- Closes the lower end of a gripper's air cylinder. Owners take it out to change seals.
- Datum: a step in the bore, z up into the cylinder.
- Above the step the bore is 20.8 mm, reached through a ramp; below it, 22 mm.
- A 1 mm retaining ring lies in the 22 mm part, its upper face at z -0.8.
- An air passage opens at z 3.45 and must stay free.
- A mounting plate covers the cylinder at z -2.7.
- Seal: O-ring 18 x 1.5 mm.
- Pressure: 8 bar, 272 N downward onto the ring.
- It must come out from below with hand tools, once the ring is off. The fitted ring leaves 13 mm free in its middle. Needed: 500 a year.

The step and the ring fix the plug's height between them, so a 0.8 mm flange, 21.9 mm across, fills that gap. Above it a 20.7 mm head carries the O-ring in a groove 18.4 mm in diameter. That leaves 1.2 mm for a 1.5 mm cord, a squeeze of 20%. The head ends at z 3.4, just below the air passage.

An O-ring grips, and there is nothing to hold from below. A 7 mm boss therefore stands inside the ring's opening, tapped M3 so that any M3 screw can draw the plug. The boss gives the thread depth while the hole stays blind, and it ends 0.3 mm short of the mounting plate.

It is turned from 6061-T6 and anodised. Head, groove and flange come from one chucking, the boss from a second.

The part in OpenSCAD (millimetres):

```openscad
// Bore plug. z = 0 is the flange's underside, 0.8 below the step in the bore.

$fn = 96;
eps = 0.01;

LEAD_IN = 0.3;
TAP_LEAD = 0.2; // a small tapped hole's mouth, over its thread
DRILL_POINT = 140;
BORE = 20;
RAMP_STEP = 0.4;
PLUG_BORE = BORE + 2 * RAMP_STEP;
RECESS_D = 22;
M3 = [3, 0.5, 2.5];
PLUG_PLAY = 0.1;
PLUG_FLANGE = 0.8;
PLUG_H = 4.2;
PLUG_GROOVE_Z = 1.7;
PLUG_GROOVE_D = 18.4;
PLUG_GROOVE_W = 1.9;
// an M3 screw draws the plug for service
PLUG_BOSS_D = 7;
PLUG_BOSS_H = 1.6;
PULLER_TAP = 3.5;
PULLER_DRILL = 4.4;

function point_length(d) = d / 2 / tan(DRILL_POINT / 2);

// A tapped hole that runs down from z = 0, with its drilled end and its lead-in.
module blind_hole(d, depth, drill, drilled, mouth) {
    rotate_extrude()
        polygon([
            [0, eps], [mouth / 2, eps], [mouth / 2, 0],
            [d / 2, -(mouth - d) / 2], [d / 2, -depth],
            [drill / 2, -depth], [drill / 2, -drilled],
            [0, -drilled - point_length(drill)]
        ]);
}

flange = (RECESS_D - PLUG_PLAY) / 2;
head = (PLUG_BORE - PLUG_PLAY) / 2;
groove = PLUG_GROOVE_Z + PLUG_GROOVE_W;
boss = PLUG_BOSS_D / 2;

module plug() {
    difference() {
        rotate_extrude()
            polygon([
                [0, -PLUG_BOSS_H], [boss - LEAD_IN, -PLUG_BOSS_H],
                [boss, LEAD_IN - PLUG_BOSS_H], [boss, 0],
                [flange, 0], [flange, PLUG_FLANGE], [head, PLUG_FLANGE],
                [head, PLUG_GROOVE_Z], [PLUG_GROOVE_D / 2, PLUG_GROOVE_Z],
                [PLUG_GROOVE_D / 2, groove], [head, groove],
                [head, PLUG_H - LEAD_IN], [head - LEAD_IN, PLUG_H], [0, PLUG_H]
            ]);
        translate([0, 0, -PLUG_BOSS_H])
            rotate([180, 0, 0])
                blind_hole(M3[0], PULLER_TAP, M3[2], PULLER_DRILL, mouth = M3[0] + TAP_LEAD);
    }
}

plug();
```
